This is the gripper's half of a wrist coupling, and it holds the electronics. Zero is the arm side's seat, a flat ring of 55.7 to 65 mm diameter; up is toward the gripper.

- **Below:** a lock ring with a 21 mm bore has its back at -1.5, inside a 54.1 mm bore. It takes four M3 screws on a 40 mm circle and a 3 mm dowel at (20, 0). Contact pads lie at -23, in a 25 mm recess. A 72 mm sleeve slides round it all, up to +1.
- **Inside:** a 46 mm board with a 30 mm tongue to y = -32, underside at +4, three M2.5 screws. Its 12.7 × 5.1 mm pin block reaches down to the pads.
- **Front:** two M12 sockets at x = ±11.5.
- **Above:** a lid at +7 on three M3 screws, hollowed 2.5 mm deep over the board bay. M3 bolts on a 61 mm circle and 3 mm dowels at (±29.5, 0) join the gripper.

Worst load: 200 N upward, 61 mm off the axis; 300 a year.

Seat, post and board bay must line up, so I mill them in one piece of 6061.

A 20.9 mm post centres the lock ring and runs down to -22.6, 0.4 mm short of the pads. It shields the pin block, whose end sits in a close window.

A 64 mm step rests on the arm's seat and takes the tilt at a wide radius. Inside it, a 50 mm pedestal 1.5 mm high carries the lock ring. It gives the ring's M3 screws 4.5 mm of thread below the bay; without it they would have 3 mm.

M12 sockets are too tall for the 7 mm above the seat. The nose therefore hangs down to -11 outside the sleeve, cut back to a 78 mm circle, which clears the sleeve by 3 mm. The sockets screw into its 4 mm front wall, with a well behind for their wires.

The board stands on three pillars 1 mm high. The joining bolts' heads are sunk 4.7 mm from the seat, clear of the sleeve.

CAD program (CadQuery, mm):

```python
"""Tool housing. Heights are counted from the arm's contact pads, so the arm side's seat is at 23."""

import math
import cadquery as cq

LEAD_IN = 0.5
M2_5 = (2.5, 0.45, 2.05, 2.7)
M3 = (3, 0.5, 2.5, 3.4)
M12 = (12, 1, 11, 13)
M3_TAPPED = 6
M3_DRILLED = 7.5
DOWEL_X = 29.5
DOWEL_PRESS = 2.98
DOWEL_SLIP = 3.1
PLATE_D = 72
RING_T = 4
WRIST_PCD = 40
WRIST_RECESS = 4
PADS_Z = RING_T - WRIST_RECESS  # the arm's own contact pads, on the floor of the flange's recess
BOSS_Z = 12
BOSS_H = 9.5
POST_D = 21
POST_Z = PADS_Z + 0.4
POST_PLAY = 0.1
BOSS_PIN = (WRIST_PCD / 2, 0)
PEDESTAL_D, PEDESTAL_H, PEDESTAL_Z = 50, 1.5, BOSS_Z + BOSS_H  # carries the boss, which is the lock ring, and lengthens its screws' threads
SEAT_Z = PEDESTAL_Z + PEDESTAL_H
STEP_D = 64
STEP_H = 1.5
HOUSING_TOP = 30
NOSE_Y, NOSE_W, NOSE_CORNER, NOSE_Z, NOSE_BACK_Y, NOSE_CLEAR_D, NOSE_ROUND = -58, 51, 5, 12, -28, 78, 2
SOCKET_X = 11.5
SOCKET_Z = 20.5
BOLT_R, BOLT_SINK_D, BOLT_SINK_DEPTH = 30.5, 6, STEP_H + 3.2  # the heads lie sunk in the flange, out of the sleeve's way
BOARD_D = 46
TONGUE_W = 30
BOARD_Z = 27
BOARD_ROOM = 1.5
BOARD_HOLES = [(0, 19), (-18, -6), (18, -6)]
BAY_Z = 26
PILLAR_D = 6
WELL = (41, 13)
WELL_Y = -47.5
WELL_Z = 13.5
BAY_CORNER = 3.5
COVER_HOLES = [(0, 29), (-24, -37), (24, -37)]
PIN_BLOCK = (12.7, 5.1, 1.5)
PIN_PLAY = 0.1
PIN_BORE = 14
PIN_GUIDE = 6
PIN_WINDOW = (PIN_BLOCK[0] + 2 * PIN_PLAY, PIN_BLOCK[1] + 2 * PIN_PLAY, PIN_BLOCK[2] + PIN_PLAY)


def circle_of(radius, count, start=0):
    """Evenly spaced points on a circle about the tool's axis."""
    return [(radius * math.cos(a), radius * math.sin(a)) for a in (math.radians(start + 360 * k / count) for k in range(count))]


def slope(degrees):
    return math.tan(math.radians(degrees))


WRIST_BOLTS = circle_of(WRIST_PCD / 2, 4, 45)
BOLTS = circle_of(BOLT_R, 4, 45)
DOWELS = [(-DOWEL_X, 0), (DOWEL_X, 0)]


def turned(points):
    """A turned shape, from its (radius, height) corners."""
    return cq.Workplane("XZ").polyline(points).close().revolve(360, (0, 0, 0), (0, 1, 0))


def rounded_rectangle(width, height, radius):
    return cq.Sketch().rect(width, height).vertices().fillet(radius)


def plate_outline(z):
    """The tool plate's plan: a round with a nose for the sockets."""
    x, y = NOSE_W / 2 - NOSE_CORNER, NOSE_Y + NOSE_CORNER
    side = math.atan2(y, x) + math.acos((PLATE_D / 2 - NOSE_CORNER) / math.hypot(x, y))
    c, s = math.cos(side), math.sin(side)
    middle = (side - math.pi / 2) / 2
    mx, my = x + NOSE_CORNER * math.cos(middle), y + NOSE_CORNER * math.sin(middle)
    return (
        cq.Workplane(origin=(0, 0, z))
        .moveTo(PLATE_D / 2 * c, PLATE_D / 2 * s)
        .lineTo(x + NOSE_CORNER * c, y + NOSE_CORNER * s)
        .threePointArc((mx, my), (x, NOSE_Y))
        .lineTo(-x, NOSE_Y)
        .threePointArc((-mx, my), (-x - NOSE_CORNER * c, y + NOSE_CORNER * s))
        .lineTo(-PLATE_D / 2 * c, PLATE_D / 2 * s)
        .threePointArc((0, PLATE_D / 2), (PLATE_D / 2 * c, PLATE_D / 2 * s))
        .close()
    )


def nose(z, height):
    """The part of the nose that hangs down beside the sleeve."""
    front = cq.Workplane(origin=(0, NOSE_BACK_Y - PLATE_D, 0)).box(PLATE_D, PLATE_D, HOUSING_TOP, centered=(True, False, False))
    return (
        plate_outline(z).extrude(height)
        .intersect(front)
        .cut(cq.Workplane(origin=(0, 0, z)).circle(NOSE_CLEAR_D / 2).extrude(height))
        .edges("|Z").edges(">Y").fillet(NOSE_ROUND + 0.2)
    )


def well(z, height):
    return cq.Workplane(origin=(0, WELL_Y, z)).placeSketch(rounded_rectangle(*WELL, BAY_CORNER)).extrude(height)


def bay(z, height):
    """The room for the board, and for its leads out to the nose."""
    tongue = cq.Workplane(origin=(0, WELL_Y, z)).box(TONGUE_W + 2 * BOARD_ROOM, -WELL_Y, height, centered=(True, False, False))
    return (
        cq.Workplane(origin=(0, 0, z)).circle(BOARD_D / 2 + BOARD_ROOM).extrude(height)
        .union(tongue)
        .union(well(z, height))
    )


def bay_floor(z, height):
    """The bay's floor, round the three pillars that stand in from its wall."""
    floor = bay(z, height)
    for x, y in BOARD_HOLES:
        floor = floor.cut(
            cq.Workplane(origin=(1.5 * x, 1.5 * y, z))
            .slot2D(math.hypot(x, y) + PILLAR_D, PILLAR_D, math.degrees(math.atan2(y, x)))
            .extrude(height)
        )
    wall = BOARD_D / 2 + BOARD_ROOM

    def beside_pillar(edge):
        p = edge.Center()
        return abs(math.hypot(p.x, p.y) - wall) < 0.01 and min(math.dist((p.x, p.y), h) for h in BOARD_HOLES) < 2 * PILLAR_D - 4

    return floor.edges("|Z").filter(beside_pillar).fillet(2.2)


def drilled_hole(d, depth, angle=118):
    """A drilled hole with its point, from z = 0 downward."""
    return turned([(0, 0), (d / 2, 0), (d / 2, -depth), (0, -depth - d / 2 / slope(angle / 2))])


post = (POST_D - POST_PLAY) / 2
housing = (
    plate_outline(HOUSING_TOP).extrude(SEAT_Z + STEP_H - HOUSING_TOP)
    .union(nose(NOSE_Z, SEAT_Z + STEP_H - NOSE_Z))
    .faces("<Z").edges().fillet(NOSE_ROUND)
)
# Centre post, which pilots the lock ring and guards the pins, and the step that rests on the arm side's seat
housing = housing.union(turned([
    (0, POST_Z), (post - LEAD_IN, POST_Z), (post, POST_Z + LEAD_IN), (post, PEDESTAL_Z), (PEDESTAL_D / 2, PEDESTAL_Z),
    (PEDESTAL_D / 2, SEAT_Z), (STEP_D / 2, SEAT_Z), (STEP_D / 2, HOUSING_TOP), (0, HOUSING_TOP)]))
# Bay for the board, its three pillars, and the well behind the sockets
housing = (
    housing.cut(bay(BOARD_Z, HOUSING_TOP - BOARD_Z))
    .cut(bay_floor(BAY_Z, BOARD_Z - BAY_Z))
    .cut(well(WELL_Z, BAY_Z - WELL_Z))
)
# The pin block's bore, whose point leads it into the close window that bears its end
housing = (
    housing.cut(drilled_hole(PIN_BORE, BAY_Z - POST_Z - PIN_GUIDE).translate((0, 0, BAY_Z)))
    .cut(cq.Workplane().placeSketch(rounded_rectangle(*PIN_WINDOW)).extrude(BAY_Z))
)

top = cq.Workplane(origin=(0, 0, HOUSING_TOP))
seat = cq.Workplane(cq.Plane((0, 0, SEAT_Z), (1, 0, 0), (0, 0, -1)))
front = cq.Workplane("XZ", origin=(0, NOSE_Y, SOCKET_Z))
housing = (
    housing
    .copyWorkplane(top).pushPoints([BOSS_PIN]).hole(DOWEL_PRESS)
    .copyWorkplane(front).pushPoints([(-SOCKET_X, 0), (SOCKET_X, 0)]).hole(M12[0], WELL_Y - NOSE_Y)
    .copyWorkplane(seat).pushPoints(BOLTS).cboreHole(M3[3], BOLT_SINK_D, BOLT_SINK_DEPTH)
    .copyWorkplane(top).pushPoints(BOARD_HOLES).hole(M2_5[0])
    .copyWorkplane(top).pushPoints([COVER_HOLES[0], *WRIST_BOLTS]).hole(M3[0])
    .copyWorkplane(top).pushPoints(COVER_HOLES[1:]).cboreHole(M3[2], M3[0], M3_TAPPED, M3_DRILLED)
    .copyWorkplane(top).pushPoints(DOWELS).hole(DOWEL_SLIP)
)

result = housing
```
